This is the last wheel of a toy's gear train, and also its overload release. It sits loose on a 3 mm steel shaft and must turn a cam that is fixed to the same shaft. The cam needs 15 mN m. If a child holds the toy, the wheel has to let go below 150 mN m and pick up again later, for years, in grease.

A 10-tooth pinion, module 0.8, shift +0.3, drives it from 16 mm away at 3:1. On the front the cam's hub, 9.6 mm across, butts against the wheel's face, and it will be shaped to match. On the back a coil spring of 6 mm outer diameter presses with 9.6 N. Behind the wheel there is 1.4 mm of free room, and the pinion reaches that far. In front, outside the hub, the cover is 1.2 mm away.

A friction face would drift with grease and wear, so the wheel drives through six teeth on its front face, with flanks of 45 degrees. They lie between radii of 2.8 and 4.5 mm, inside the cam's hub. With 9.6 N at a mean radius of 3.65 mm they hold 35 mN m before friction. That is over twice what the cam needs and leaves room for friction below 150. The exact slip torque should be measured.

The teeth are 0.8 mm high, so a slipping wheel moves back 0.8 mm of the 1.4 mm available.

The rim has 30 teeth of module 0.8, shift -0.3, and is 3.5 mm wide. A ring groove in the front thins the web to 2 mm. The bore is 3.15 mm, and a pocket of 6.3 x 0.6 mm centres the spring.

Acetal suits both the gearing and the ratchet, and everything draws along the axis.

The model, in CadQuery:

```python
"""Cycle wheel."""

import math
import cadquery as cq

COARSE = 0.8
CYCLE_TEETH = 30
TOOTH_SHIFT = 0.3
CLUTCH_SPRING = (6, 0.7)
CYCLE_WHEEL_W = 3.5
CLUTCH_TEETH = 6
CLUTCH_TOOTH_H = 0.8
SPRING_POCKET = 0.6
CYCLE_SHAFT_D = 3
CAM_HUB_D = 9.6


def turned(profile):
    """A profile of (radius, z), revolved."""
    return cq.Workplane("XZ").polyline(profile).close().revolve(360, (0, 0), (0, 1))


def teeth(module, count, shift):
    """Involute teeth of 20 degrees with backlash; the first points along x."""
    pitch_r, pressure = module * count / 2, math.radians(20)
    base_r, root_r, tip_r = pitch_r * math.cos(pressure), pitch_r + module * (shift - 1.25), pitch_r + module * (shift + (0.85 if shift > 0 else 1))
    mid_r = (base_r + tip_r) / 2

    def involute(r):
        angle = math.acos(min(base_r / r, 1))
        return math.tan(angle) - angle

    def at(r, side, k):
        half = (math.pi / 2 + 2 * shift * math.tan(pressure) - 0.08) / count + involute(pitch_r) - involute(r)
        angle = k * 2 * math.pi / count + side * half
        return r * math.cos(angle), r * math.sin(angle)

    def root(side, k):
        x, y = at(base_r, side, k)
        return x * root_r / base_r, y * root_r / base_r

    outline = cq.Workplane("XY").moveTo(*at(base_r, -1, 0))
    for k in range(count):
        outline = (
            outline.threePointArc(at(mid_r, -1, k), at(tip_r, -1, k))
            .lineTo(*at(tip_r, 1, k))
            .threePointArc(at(mid_r, 1, k), at(base_r, 1, k))
            .lineTo(*root(1, k))
            .lineTo(*root(-1, k + 1))
        )
        if k < count - 1:
            outline = outline.lineTo(*at(base_r, -1, k + 1))
    return outline.close()


def bore(d, start, end):
    """A bore with a lead-in at its start."""
    way = math.copysign(1, end - start)
    return turned([(0, start), (d / 2 + 0.3, start), (d / 2, start + way * 0.3), (d / 2, end), (0, end)])


def clutch_teeth(z):
    """Flanks of 45 degrees, greased."""
    crest, top, start = 0.3, z + CLUTCH_TOOTH_H, 2.8
    tooth = (
        cq.Workplane("YZ", origin=(start, 0, 0))
        .polyline([(-crest - top + z, z), (crest + top - z, z), (crest, top), (-crest, top)])
        .close()
        .extrude(CAM_HUB_D / 2 - 0.3 - start)
    )
    return [tooth.rotate((0, 0, 0), (0, 0, 1), k * 360 / CLUTCH_TEETH) for k in range(CLUTCH_TEETH)]


wheel = teeth(COARSE, CYCLE_TEETH, -TOOTH_SHIFT).extrude(CYCLE_WHEEL_W)
wheel = wheel.cut(turned([(5.4, CYCLE_WHEEL_W), (9, CYCLE_WHEEL_W), (8.9, 2), (5.5, 2)]))
for tooth in clutch_teeth(CYCLE_WHEEL_W):
    wheel = wheel.union(tooth)
wheel = wheel.cut(cq.Workplane("XY").circle((CLUTCH_SPRING[0] + 0.3) / 2).extrude(SPRING_POCKET))  # centres the spring
wheel = wheel.cut(bore(CYCLE_SHAFT_D + 0.15, SPRING_POCKET, CYCLE_WHEEL_W))

result = wheel
```
